- Ties a safety rope's shackle to the upright end wall of a climbing robot.
- Datum: the pin's centre line, level and parallel to the wall, 30 mm out from it.
- Pin: 10 mm across, held by circlips whose inner faces are 48.4 mm apart.
- Wall: two M6 threads in a solid block, 11 mm above the pin's line and 18 mm apart.
- A shackle with a 9 mm bar loops round the pin and must pass between pin and wall.
- Load: 4,100 N straight out from the wall, once, when the rope stops a fall. Lasting bend is allowed then; breaking is not.
- Outdoors, with slag and sparks.
- Four a year.

A folded channel holds the pin at both ends and needs no weld in the load path. It is laser cut from 5 mm 304, folded with a 5 mm inside radius, and its pin holes are drilled in line afterwards so that they align. The two screw holes are drilled after folding too, from the back: their edges lie only 1.7 mm from the bends, which would pull them out of round.

The channel is 48 mm wide outside, to suit the circlips. Between pin and screw heads 14 mm stay free for the 9 mm bar.

The rope pulls 11 mm below the screws, and the base extends 11 mm above them as a heel. Each M6 therefore takes 4,100 × 22 / 11 / 2 = 4.1 kN. That force bends the base over 7.5 mm, from the leg's middle to the screw head: 4,100 × 7.5 / (33 × 5² / 6) = 224 MPa. This is about the yield of 304, so the bracket may take a set and is replaced after a fall. Tear-out at the pin holes is only about 42 MPa.

The model, in CadQuery:

```python
"""Shackle bracket. Its x is upright and its z points away from the wall; the origin is on the wall's face, 30 mm behind the pin's centre line."""

import cadquery as cq

SHACKLE_Z, SHACKLE_OUT, SHACKLE_W, SHACKLE_T, SHACKLE_PIN = 189, 30, 48, 5, 10
SHACKLE_BOLTS = [(-9, 200), (9, 200)]
CLEAR = {3: 3.4, 4: 4.5, 5: 5.5, 6: 6.6, 8: 9, 10: 11}


def block(width, height, z, r):
    """A block across the bracket's full height, its two lower edges rounded."""
    return (
        cq.Workplane("XY", origin=(-11, 0, z))
        .box(33, width, height, centered=(False, True, False))
        .edges("|X and <Z")
        .fillet(r)
    )


half, reach = SHACKLE_W / 2, SHACKLE_OUT + 10

bolts = (
    cq.Workplane("XY")
    .pushPoints([(z - SHACKLE_Z, x) for x, z in SHACKLE_BOLTS])
    .circle(CLEAR[6] / 2)
    .extrude(SHACKLE_T)
)
pin = (
    cq.Workplane("XZ", origin=(0, half, SHACKLE_OUT))
    .circle((SHACKLE_PIN + 0.2) / 2)
    .extrude(SHACKLE_W)
)

bracket = (
    block(SHACKLE_W, reach, 0, 5 + SHACKLE_T)
    .cut(block(SHACKLE_W - 2 * SHACKLE_T, reach - SHACKLE_T, SHACKLE_T, 5))
    .cut(bolts)
    .cut(pin)
)

result = bracket
```
